- Cross shaft that turns a hand lever's swing into the closing of a brew chamber.
- Datum: midplane of the brew frame, on the shaft's axis.
- The frame's side walls are the bearings, 23 to 29 mm out on each side: bore 12.2 mm right, 10.2 mm left. The shaft must go in from the right.
- Two cranks sit between them, 13.6 to 22.6 mm out each side. Their bores are 12.08 mm round with two flats 10.08 mm apart.
- The 10 mm lever bar comes from the right, ends 34 mm out and is tapped M5 across, 42 mm out. The screw has a 9.2 mm lock washer and points the same way as the normal of the crank's flats.
- End play is taken up on the left by a 0.7 mm wave washer and an 8 mm DIN 6799 clip.
- Loads: 1,900 N shared by the cranks, square to the axis and along the flats; 14 Nm from the lever.
- Room: 53 mm right, 45 mm left. Steam and drips. 20,000 a year.

Entry from the right settles the form: 16, 12 and 10 mm diameters stepping down to the left, so each part passes through what comes before it. The 16 mm shoulder stops against the right wall, and the clip groove in the 10 mm journal holds the left.

Each crank pushes with 950 N about 8 mm inside its bearing. That bends the 12 mm section by 7.6 Nm, about 46 MPa. The lever's 14 Nm adds about 41 MPa of torsion in the right journal. Stainless 304 carries both and doesn't rust in the steam.

It is turned from bar, then milled. Two flats 10 mm apart drive both cranks, so neither can slip out of step with the other. The 16 mm end is bored 10.1 mm, 18 mm deep, for the lever. A 5.1 mm cross hole with a 10 mm long flat seat takes the screw and its washer. Seat and flats face the same way, so they can be milled without turning the part to an odd angle.

The part in CadQuery (millimetres):

```python
"""Shaft."""

import cadquery as cq

LEVER_D = 10
EAR_X = 13.6
CRANK_T = 9
BEARING_X = 29
SHAFT_D, JOURNAL_D, SLEEVE_D, FLATS = 12, 10, 16, 10
SHAFT_END, FLATS_END, SLEEVE_END, SOCKET_X, SOCKET_D = -33.5, EAR_X + CRANK_T, 51, 33, LEVER_D + 0.1
KEY_X = 42
KEY_Z = SLEEVE_D / 2 - 1
KEY_HOLE = 5.1
KEY_SEAT = 10
WAVE_GAP = 0.7
CLIP_X = -BEARING_X - WAVE_GAP
CLIP_W = 1.05
CLIP_GROOVE = 8

r, big, small = SHAFT_D / 2, SLEEVE_D / 2, JOURNAL_D / 2

shaft = (
    cq.Workplane("XZ")
    .polyline([(0, SHAFT_END), (small - 0.5, SHAFT_END), (small, SHAFT_END + 0.5), (small, -FLATS_END), (r, -FLATS_END),
               (r, BEARING_X), (big, BEARING_X), (big, SLEEVE_END), (0, SLEEVE_END)])
    .close()
    .revolve(360, (0, 0, 0), (0, 1, 0))
)

clip_groove = (
    cq.Workplane("XY", origin=(0, 0, CLIP_X - CLIP_W))
    .circle(SHAFT_D / 2)
    .circle(CLIP_GROOVE / 2)
    .extrude(CLIP_W)
)

socket = cq.Workplane("XY", origin=(0, 0, SOCKET_X)).circle(SOCKET_D / 2).extrude(SLEEVE_END - SOCKET_X)

# drive the cranks
flats = (
    cq.Workplane("XY", origin=(0, 0, -FLATS_END))
    .pushPoints([(0, (FLATS + r) / 2), (0, -(FLATS + r) / 2)])
    .rect(SHAFT_D, r)
    .extrude(2 * FLATS_END)
)

# seat for the key screw
key_seat = (
    cq.Workplane("XY")
    .box(SLEEVE_D, r, KEY_SEAT, centered=(True, False, True))
    .translate((0, KEY_Z, KEY_X))
)
key_hole = cq.Workplane("XZ", origin=(0, 0, KEY_X)).circle(KEY_HOLE / 2).extrude(big, both=True)

result = shaft.cut(clip_groove).cut(socket).cut(flats).cut(key_seat).cut(key_hole)
```
